The top tube of a lifting mast has to carry a camera rail that hangs in front of it. Please design the arm between them. Zero is the tube's upper end, on its axis; -y is to the front.

- Tube: 60 mm square, 2 mm wall, 4.5 mm holes in its front and rear faces at x = ±20, 6 mm down.
- Rail: its back lies at y = -108, with 5.5 mm holes at x = ±44 and ±60, 8 mm up.
- Two 10 mm roof posts stand on the arm at (±74, -101), 16 mm up, screwed from below with M5.
- A cable comes straight up at (112, -76) to an M12 x 1.5 gland, and pulls down with 25 N.
- Pulleys in their forks stand beside the tube from x = ±32 outward, within y = ±22, up to 22 mm high. Others in front of it end 2 mm below zero.
- As the mast rises, the arm passes two fixed guides that hook behind the rail's edges. With the mast down they stand 20 to 80 mm up, from x = ±85 outward and from y = -96 forward.

The head weighs 4 kg, centred about 130 mm in front of the axis. Forty a year.

The pulleys leave one way out: forward, between x = -32 and 32, just above the forks in front. So the arm is a flat body 60 mm wide and 16 thick, milled from 6061-T6 plate, which widens to a cross-bar only at the rail.

Below it a 55.4 mm square spigot goes 12 mm into the tube, with 0.3 mm of play a side, and four M4 screws hold it. A 30 mm hole through the middle saves weight.

The bar is 164 mm long and carries four M5 threads for the rail, in two pairs set wide apart against twisting, and two 5.5 mm holes for the roof posts. On one side it grows into an ear with the M12 x 1.5 thread for the cable's gland. The bar's ends pass between the guides with 3 mm to spare a side, and the ear passes 8 mm behind them.

At the tube's front face the head and the cable make 4 x 9.81 x 0.10 + 25 x 0.046 = 5.1 N m. On a section of 60 x 16 mm that is 2 MPa. The thickness is there for the threads in its edge, not for strength.

The part in build123d (millimetres):

```python
"""Head arm. Plugs the top section, and reaches over the pulleys to the rail; its ear holds the head's cable."""

from build123d import *

CLEAR = {3: 3.4, 4: 4.5, 5: 5.5, 6: 6.6, 8: 9, 10: 11}  # ISO 273 clearance holes
GLAND_D = 12
STAGES = 6
TUBE, TUBE_WALL, TUBE_R = [170, 151, 132, 114, 96, 78, 60], [2.5, 2.5, 2, 2, 2, 2, 2], 4  # extruded for the maker and drawn to size, within 0.25 across
FOOT_SPIGOT = 12
FOOT_RIM = 14
FIT, TUBE_LEAD_IN = 0.3, 1  # a side, for what goes into or over a tube
HEAD_CABLE_AT = (112, -76)
HEAD_Y = 108
ARM_T, ARM_BAR, ARM_HOLE, ARM_EAR, ARM_SCREWS, ARM_SCREW_SIDE = 16, (164, 14), 30, 12, (-60, -44, 44, 60), 20
CAP_POSTS = [(-74, -101), (74, -101)]
RIGHT = (0, -1, 0)
HIGH = (Align.CENTER, Align.CENTER, Align.MAX)


def seat(at, out, along=None):
    """A place whose z points along out."""
    return Location(Plane(at, x_dir=along, z_dir=out))


def spread(places, points, z=0):
    """Each of the points (x, y), at the height z, on each of the places."""
    return [place * Pos(x, y, z) for place in places for x, y in points]


def head_screws():
    return [seat((t * ARM_SCREW_SIDE, s * TUBE[STAGES] / 2, -FOOT_SPIGOT / 2), (0, s, 0)) for s in (-1, 1) for t in (-1, 1)]


HERE = [Location()]


def holes(places, d, depth=None):
    """Holes along each place's z: right through, or from the place down to a depth."""
    with Locations(*places):
        Cylinder(d / 2, depth or 400, align=HIGH if depth else Align.CENTER, mode=Mode.SUBTRACT)


def band(x0, x1, y0, y1, mode=Mode.ADD):
    with Locations(((x0 + x1) / 2, (y0 + y1) / 2)):
        Rectangle(abs(x1 - x0), abs(y1 - y0), mode=mode)


def square(side, start, end, r, mode=Mode.ADD):
    with BuildSketch(Plane.XY.offset(start)) as outline:
        RectangleRounded(side, side, r)
    extrude(outline.sketch, amount=end - start, mode=mode)


def spigot_side(n):
    return TUBE[n] - 2 * (TUBE_WALL[n] + FIT)


a, (ear_x, ear_y) = TUBE[STAGES] / 2, HEAD_CABLE_AT
with BuildPart() as arm:
    with BuildSketch() as outline:
        band(-a, a, -HEAD_Y, a)
        band(-ARM_BAR[0] / 2, 0, -HEAD_Y, ARM_BAR[1] - HEAD_Y)
        band(0, ARM_BAR[0] / 2, -HEAD_Y, ear_y)
        band(0, ear_x + ARM_EAR, ear_y - ARM_EAR, ear_y + ARM_EAR)
        fillet(outline.vertices().filter_by(lambda v: -a - 1 < v.X < ear_x and -HEAD_Y + 1 < v.Y < 0), 8)
        fillet(outline.vertices().filter_by(lambda v: v.X < -2 * a or v.X > ear_x or not -HEAD_Y + 1 < v.Y < 0), TUBE_R)
    extrude(amount=ARM_T)
    square(spigot_side(STAGES), -FOOT_SPIGOT, 0, TUBE_R)
    chamfer(arm.edges().group_by(Axis.Z)[0], TUBE_LEAD_IN)
    holes(HERE, ARM_HOLE)
    holes(head_screws(), 4, FOOT_RIM)
    holes([seat((x, -HEAD_Y, ARM_T / 2), RIGHT) for x in ARM_SCREWS], 5, ARM_BAR[1])
    holes(spread(HERE, CAP_POSTS), CLEAR[5])
    holes([Pos(*HEAD_CABLE_AT)], GLAND_D)  # M12 x 1.5

result = arm.part
```
